A robotic mower backs onto its charging station, and this block holds the two sprung contacts that meet the station's tongue. Take the line between two screw bosses on the mower's tub as datum, with their faces at height zero. The bosses are at ±29 mm, take 3.5 mm screws from below, and each has a web at the same level running 14 mm back. The tub's wall stands 12 mm behind the line. The port in the mower's skirt starts 19 mm ahead of it; the port's lower edge, 45 mm below datum, rises by 8 mm when the mower is lifted. Each contact is a bronze strip 8 mm wide, fixed on top by a 2.9 mm screw at ±16.5 mm. It hangs at ±7.5 mm to 23 mm below datum, its edges flared out to ±10 mm at 9.4 mm ahead of the line and behind it, and must be held slightly sprung when nothing is docked. The tongue is 17 mm wide, 8 at its tip, and enters from ahead at 17 mm below datum, pushing with up to 85 N. It gets rain, hosing and grass; 30,000 a year.

The block has to insulate, guide and shed water, so I mould it in ASA, which stands sun and wet. Two hollow horns flank the contacts, with 2.3 mm walls and open undersides, so water drains and the mould needs no slides. Their inner front corners are cut back, which makes a funnel for the tongue; behind it they stand 24 mm apart. The tongue spreads each strip by 1 mm, and its flared edges have about 1.6 mm before they meet a horn.

The funnel has to keep the tongue off the contacts' front edges, which stand 20 mm apart. Horns that end 13 mm ahead of datum, with a funnel from 40 mm down to 24, are still 31 mm apart at those edges, so a tip more than about 6 mm off centre (20 / 2 - 8 / 2) runs into one end-on and can bend it. So the horns run on to 17 mm ahead of datum, about 2 mm short of the port, and the funnel narrows from 34.5 mm there to 18.5 mm at 11 mm, and stays so to 10.5 mm, about 1 mm ahead of the bronze. Its sides slope at 53° to the tongue's way (8 mm across in 6), and lead a tip that is up to 13 mm off centre (34.5 / 2 - 8 / 2) in between the bronze edges. This front part reaches no lower than 30 mm below datum, so that the port's edge, at 45 - 8 = 37 mm when the mower is lifted, stays under it. Further down the horns end 9 mm ahead of datum and are open in front, so the core that hollows them still draws straight down.

A floor and a rear wall join the horns. On the wall sits a small wedge, against which the contacts' flared edges rest, so they are already sprung before docking. A rib 1.5 mm high beside each contact screw stops the strip turning as the screw is driven.

The docking push acts 17 mm below the screws, and the block's rear edge bears on the webs 10 mm behind them: 85 × 17 / 10 / 2 = 72 N per screw, which is light duty for a 3.5 mm thread.

The model, in CadQuery:

```python
"""Port block, drawn where it sits in the mower: the datum line is at y = 330, z = 133; y runs ahead and z up."""

import math
import cadquery as cq

MEDIUM = (3.5, 13, 2.8, 4.0, 7)
SMALL = (2.9, 9.5, 2.3, 3.4, 6)
PILOT = 2
CLEAR = 3
BOSS = 4
COVE = 0.5
WALL = 2.5
HORN_X, HORN_Y, HORN_Z, PORT_SCREWS, CONTACT_SCREW = (12, 37), (320, 339), (88, 133), (29, 330), (16.5, 330)
FUNNEL_X, FUNNEL_Y, FUNNEL_LOW = (9.45, 17.3), (340.7, 340.9, 346.8), 103  # with the draft, 18.5 and 34.5 mm wide at the tongue's height
CONTACT_REST = 10
CONTACT_Z = (110, 122)
CONTACT_WIDTH = 8
CONTACT_FLARE = 30


def outline(path, points):
    """A closed wire through corners (u, v), or (u, v, radius) where they are rounded."""
    corners = [cq.Vector(p[0], p[1]) for p in points]
    for i, p in enumerate(corners):
        a, b = (corners[i - 1] - p).normalized(), (corners[(i + 1) % len(corners)] - p).normalized()
        radius, half = points[i][2] if len(points[i]) > 2 else 0, a.getAngle(b) / 2
        back = radius / math.tan(half)
        start, end = p + a * back, p + b * back
        path = path.lineTo(start.x, start.y) if i else path.moveTo(start.x, start.y)
        if radius:
            middle = p + (a + b).normalized() * (radius / math.sin(half) - radius)
            path = path.threePointArc((middle.x, middle.y), (end.x, end.y))
    return path.close()


def grown(points, by):
    """The corners of an anticlockwise outline, moved outward; the radii follow."""
    out = []
    for before, p, after in zip(points[-1:] + points[:-1], points, points[1:] + points[:1]):
        a = cq.Vector(p[0] - before[0], p[1] - before[1]).normalized()
        b = cq.Vector(after[0] - p[0], after[1] - p[1]).normalized()
        shift = by / (1 + a.dot(b))
        radii = [max(r + math.copysign(1, a.cross(b).z) * by, 0.3) for r in p[2:]]
        out.append((p[0] + (a.y + b.y) * shift, p[1] - (a.x + b.x) * shift, *radii))
    return out


def block(points, z0, z1, draft=1.0, grow=0.0):
    """An outline drawn from z0 to z1, narrowing by its draft on the way."""
    shrunk = grow - (z1 - z0) * math.tan(math.radians(draft))
    wires = [
        outline(cq.Workplane("XY", origin=(0, 0, z)), grown(points, by)).val()
        for z, by in ((z0, grow), (z1, shrunk))
    ]
    return cq.Workplane(obj=cq.Solid.makeLoft(wires, True))


def peg(spot, d, root, tip, draft=1.0):
    """A round boss or core pin from root down to tip, d across at the tip."""
    radius = d / 2 + (root - tip) * math.tan(math.radians(draft))
    return cq.Workplane(obj=cq.Solid.makeCone(radius, d / 2, root - tip, cq.Vector(*spot, root), cq.Vector(0, 0, -1)))


def cored(spot, d, mouth, floor):
    """A deep hole on a drafted pin, d across half way down."""
    return peg(spot, d - (mouth - floor) * math.tan(math.radians(0.6)), mouth, floor, 0.6)


def across(points, width):
    """A side view of (y, z) corners, drawn along x from the middle plane."""
    return outline(cq.Workplane("YZ"), points).extrude(width)


(inner, outer), (back, front), (low, high) = HORN_X, HORN_Y, HORN_Z
(throat, mouth), (lip, neck, tip) = FUNNEL_X, FUNNEL_Y
horn = [(inner, back, 2), (outer, back, 3), (outer, tip, 3), (mouth, tip, 3), (throat, neck), (throat, lip), (inner, lip, COVE * WALL)]
bridge = [(back, low), (front - 2, low), (front - 2.05, low + WALL), (back + 2.6, low + WALL, COVE * WALL + 0.5), (back + 2.4, CONTACT_Z[0]), (back + 0.25, CONTACT_Z[0])]

hollow = (
    block([(inner, back, 4), (outer, back, 4), (outer, tip, 4), (mouth, tip, 4), (inner, neck + 1.9, 4)], low, high - WALL, 0.6, -1.8)
    .faces(">Z")
    .edges()
    .fillet(COVE * WALL)
)

port = (
    block(horn, low, high, 0.6, 0.5)
    .union(across(bridge, inner + 4))
    .edges(cq.selectors.BoxSelector((inner - 1, back + 2.1, low + 0.1), (inner + 0.5, front - 2.5, CONTACT_Z[0] - 0.1)))
    .fillet(COVE * WALL)
    .cut(hollow)
)

# Under the funnel the horns end further back: the port's edge has room when the mower is lifted, and the core draws
port = port.cut(across([(front - 0.2, low - 1), (tip + 2, low - 1), (tip + 2, FUNNEL_LOW), (front, FUNNEL_LOW, COVE * WALL)], outer + 2))

port = port.union(peg(CONTACT_SCREW, SMALL[BOSS], high - 1, high - 10))
port = port.cut(cored(CONTACT_SCREW, SMALL[PILOT], high, high - 10))
port = port.cut(cq.Workplane("XY", origin=(*PORT_SCREWS, high)).circle(MEDIUM[CLEAR] / 2).extrude(-WALL))

x, y = CONTACT_SCREW[0], CONTACT_SCREW[1] + CONTACT_WIDTH / 2
rib = [(x - 3, y + 0.2), (x + 5, y + 0.2), (x + 5, y + 1.8), (x - 3, y + 1.8)]
port = port.union(block(rib, high, high + 1.5))  # keeps the contact square

port = port.mirror("YZ", union=True)

rest = CONTACT_REST - 1.6 * math.tan(math.radians(CONTACT_FLARE))
wedge = [(CONTACT_REST, back + 0.6), (rest, back + 2.2), (-rest, back + 2.2), (-CONTACT_REST, back + 0.6)]
port = port.union(block(wedge, CONTACT_Z[0], CONTACT_Z[0] + 2.5, 0.6))  # the contacts are sprung against this until the station's tongue parts them

result = port
```
